- Lower bearing of a drop-out fuse holder of about 1.1 kg; it also passes 200 A.
- Datum: journal axis, mid-width; x down along the insulator, whose top leans 18 degrees outward; z away from the insulator, y along the axis.
- Journal pin: 10 mm across, 64 long, notched 2.5 deep and 5 wide at y = ±25.75. The notches face +z only when the holder hangs open at 155 degrees; only there may it lift out.
- The holder's trunnion is 47.6 wide. Its fork prongs, y = 11 to 23.8, have a flat 5 mm from the axis; the swing must end on it at 170 degrees.
- A lifting eye, 5 thick, reaches up to x = −57.5 and in to z = −20.5.
- The trunnion's clamp cup, 23 across, reaches up to x = −34 and in to z = −18 when closed; its rim swings 38.5 from the axis.
- Mounting: copper strap face at x = −41, 25 wide; M8 bolt at z = −58; spare 9 mm hole, 9 deep, at z = −37.
- Two contact plates, 2.3 thick together, clamp under that bolt on a face at x = −30.
- Thrust 110 N downward. Outdoors. 3,000 a year.

Bearing, stop and conductor in one piece point to brass, and investment casting forms the slots and lugs without machining them one by one.

Two 8 mm cheeks stand 48 mm apart, so the trunnion has 0.4 mm of play. Each has a 10.4 mm slot open at the top, with a funnel to lead the journal in. A keeper 2 mm high narrows the slot to 8.4 mm. The full 10 mm journal cannot pass, but its notched 7.5 mm can, and that happens only near the hanging angle.

Lugs inside the cheeks catch the fork's flats at 170 degrees. The cheeks taper into the 6 mm base as gussets and have panels sunk 2 mm to save metal. A notch 30 mm wide in the base clears the lifting eye and the wider clamp cup, which dips 3.5 mm past the base's front face as the holder opens.

Under the contact plates the base thickens to an 11 mm pad. The bolt hole is drilled to 8.1 mm so that the bolt locates the plates. A cast peg of 8.7 mm, 7 mm long, enters the spare hole and stops the hinge turning on its single bolt.

The model, in CadQuery:

```python
"""Hinge."""

from math import cos, radians, sin, tan
import cadquery as cq

PIVOT_X, PIVOT_Z = 50, 224  # journal, from the middle of the lower end face
EDGE = 1
BLEND = 0.8
ARM_T = 6
ARM_HOLES = (166, 187)
STRAP_T = 3
SEAT = ARM_T + STRAP_T  # outer face of the strap
HINGE_W, CHEEK_T, BASE_T, NOTCH_W, NOTCH_Z = 64, 8, 6, 30, -32
THROAT = HINGE_W / 2 - CHEEK_T  # inner face of a cheek
HINGE_BACK = SEAT - PIVOT_X
TAIL_T, TAIL_TOP, CLOSE_HOLE = 11, -34, 8.1  # pad under the lower contact, which the close hole locates
SLOT_W, NOSE_R, HOOK_X, HOOK_SLOPE, CHEEK_SLOPE, FUNNEL_X, FUNNEL_ANGLE = 10.4, 21, -17, 18, 34, -8, 35
LIP_W, LIP_H = 3.5, 2  # keeper under each hook
LUG_W, LUG_R, LUG_X = 7, 14, 8  # opening stop inside each cheek
CHEEK_FOOT, TAIL_Z, TAIL_W = -49, -70, 36
RIM, PANEL_DEPTH, PEG_D, PEG_L = 3.5, 2, 8.7, 7  # peg
FORK_TOP = 5
SWING = 170


def polar(start, length, angle):
    return start[0] + length * cos(radians(angle)), start[1] + length * sin(radians(angle))


def both_sides(points):
    return [(-u, v) for u, v in reversed(points)] + points


HINGE_BOLT_Z, PEG_Z = (z - PIVOT_Z for z in ARM_HOLES)


def hinge_casting():
    floor, funnel = -SLOT_W / 2, (FUNNEL_X, SLOT_W / 2)
    nose_start = polar((0, 0), NOSE_R, CHEEK_SLOPE - 90)
    nose_end = polar((0, 0), NOSE_R, 90 + HOOK_SLOPE)
    back_x = HINGE_BACK + BASE_T
    back_z = nose_start[1] - (nose_start[0] - back_x) * tan(radians(CHEEK_SLOPE))
    hook_z = nose_end[1] - (nose_end[0] - HOOK_X) * tan(radians(HOOK_SLOPE))
    mouth_z = funnel[1] + (FUNNEL_X - HOOK_X) * tan(radians(FUNNEL_ANGLE))

    cheek = (
        cq.Workplane("XZ", origin=(0, -HINGE_W / 2, 0))
        .moveTo(*nose_start)
        .threePointArc((NOSE_R, 0), nose_end)
        .lineTo(HOOK_X, hook_z)
        .lineTo(HOOK_X, mouth_z)
        .lineTo(*funnel)
        .lineTo(0, SLOT_W / 2)
        .threePointArc((SLOT_W / 2, 0), (0, floor))
        .lineTo(HINGE_BACK, floor)
        .lineTo(HINGE_BACK, back_z)
        .lineTo(back_x, back_z)
        .close()
        .extrude(-CHEEK_T)
        .edges("|Y")
        .filter(lambda e: abs(e.Center().x - HOOK_X) < 0.01)
        .fillet(3)
    )
    # sunk panel inside the rim
    cheek = (
        cheek.faces("<Y")
        .wires()
        .toPending()
        .offset2D(-RIM - EDGE)
        .offset2D(EDGE)
        .cutBlind(-PANEL_DEPTH)
    )
    cheek = cheek.faces("|Y").faces("<Y[-2]").edges().fillet(BLEND)
    cheek = cheek.newObject(cheek.faces("<Y").val().outerWire().Edges()).fillet(1.2)

    inner = cq.Workplane("XZ", origin=(0, -THROAT, 0))

    # keeper
    lip = polar(funnel, LIP_H / sin(radians(FUNNEL_ANGLE)), -FUNNEL_ANGLE)
    keeper = (
        inner.polyline([funnel, lip, (0, lip[1]), (0, SLOT_W)])
        .close()
        .extrude(LIP_W)
        .cut(cq.Workplane("XZ", origin=(0, -THROAT, 0)).circle(SLOT_W / 2).extrude(LIP_W))
    )

    # lug, on which the trunnion's fork lands flat
    landing = (LUG_X, (FORK_TOP - LUG_X * sin(radians(SWING))) / cos(radians(SWING)))
    sector = (
        cq.Workplane("XZ", origin=(0, -THROAT, 0))
        .polyline([
            landing,
            polar(landing, 2 * NOSE_R, 180 - SWING),
            (2 * NOSE_R, -2 * NOSE_R),
            (LUG_X, -2 * NOSE_R),
        ])
        .close()
        .extrude(-LUG_W)
    )
    lug = (
        cq.Workplane("XZ", origin=(0, -THROAT, 0))
        .circle(NOSE_R)
        .circle(LUG_R)
        .extrude(-LUG_W)
        .intersect(sector)
    )

    side = cheek.union(keeper).union(lug)
    base = (
        cq.Workplane("YZ", origin=(HINGE_BACK, 0, 0))
        .polyline(both_sides([
            (TAIL_W / 2, TAIL_Z),
            (THROAT, CHEEK_FOOT),
            (THROAT, floor),
            (NOTCH_W / 2, floor),
            (NOTCH_W / 2, NOTCH_Z),
        ]))
        .close()
        .extrude(BASE_T)
    )
    tail = (
        cq.Workplane("YZ", origin=(HINGE_BACK, 0, 0))
        .polyline(both_sides([(TAIL_W / 2, TAIL_Z), (THROAT, CHEEK_FOOT), (THROAT, TAIL_TOP)]))
        .close()
        .extrude(TAIL_T)
    )
    # peg in the arm, against turning
    peg = cq.Workplane("YZ", origin=(HINGE_BACK, 0, PEG_Z)).circle(PEG_D / 2).extrude(-PEG_L)
    return side.union(side.mirror("XZ")).union(base).union(tail).union(peg)


hinge = (
    hinge_casting()
    .copyWorkplane(cq.Workplane("YZ", origin=(0, 0, HINGE_BOLT_Z)))
    .circle(CLOSE_HOLE / 2)
    .cutThruAll()
)

result = hinge
```
